A small boxed speaker has to sit behind the sound holes in a robot's side cover. The nearest structure is a steel deck above it.

- Speaker: 50 × 50 × 21 mm, 60 g. Its back is upright and has two M3 threads on its middle line, 32 mm apart. Its lead leaves the back 18 mm below that line; keep it free.
- That middle line is 63 mm below the deck's underside.
- The deck has two M4 threads from below, also 32 mm apart, 16 mm inboard of the speaker's back.
- A castor's mounting lies 87 mm below the deck; stay above it. It ends 15 mm inboard of the speaker's back, so the speaker, which reaches 88 mm down, passes beside it.
- Nothing may stand between speaker and cover.
- It sees only the speaker's weight and 3 g jolts, about 2 N.
- One per robot, 2,000 a year.

The threads in the deck and the speaker's back lie in two planes at right angles, so an angle with a single bend joins them. One flange lies under the deck, and the other hangs down behind the speaker, leaving its front free toward the cover.

The load is about 2 N, so stiffness matters more than strength. At 48 mm wide and 2 mm thick, the hanging flange moves only about 0.04 mm at the speaker's screws under a 3 g jolt, nearly half of it from the upper flange's bending between its screws and the corner. The width also leaves 8 mm from each screw's centre to the edge.

The upright ends 73 mm below the deck, 10 mm past the speaker's screws and 14 mm above the castor's mounting. The holes are 3.4 mm for the M3 screws and 4.5 mm for the M4. DC01 sheet is laser cut, bent and zinc plated; at this size no tool of its own is worth making.

The model, in CadQuery:

```python
"""Speaker bracket.

z is the height above the floor, and the deck's underside is at z = 187. y is measured from the robot's middle:
the speaker's back is at y = -174, and the cover lies beyond it toward -y. x = 0 is the bracket's middle.
"""

import cadquery as cq

SPEAKER_Z = 124
CLEAR = {3: 3.4, 4: 4.5, 5: 5.5, 6: 6.6, 8: 9}  # ISO 273 medium
DECK_Z = 187
RISER_T = 2
SPEAKER_BACK_Y, SPEAKER_HOLE_X, SPEAKER_FOOT_Y = -174, (16, -16), -158

t = RISER_T
bracket = (
    cq.Workplane("YZ")
    .moveTo(SPEAKER_BACK_Y, SPEAKER_Z - 10)
    .vLineTo(DECK_Z - 2 * t)
    .tangentArcPoint((2 * t, 2 * t))
    .hLineTo(SPEAKER_FOOT_Y + 8)
    .vLine(-t)
    .hLineTo(SPEAKER_BACK_Y + 2 * t)
    .tangentArcPoint((-t, -t))
    .vLineTo(SPEAKER_Z - 10)
    .close()
    .extrude(48 / 2, both=True)
)
bracket = (
    bracket.copyWorkplane(cq.Workplane("XZ", origin=(0, SPEAKER_BACK_Y, SPEAKER_Z)))
    .pushPoints([(x, 0) for x in SPEAKER_HOLE_X])
    .hole(CLEAR[3], t)
    .copyWorkplane(cq.Workplane("XY", origin=(0, SPEAKER_FOOT_Y, DECK_Z)))
    .pushPoints([(x, 0) for x in SPEAKER_HOLE_X])
    .hole(CLEAR[4], t)
)

result = bracket
```
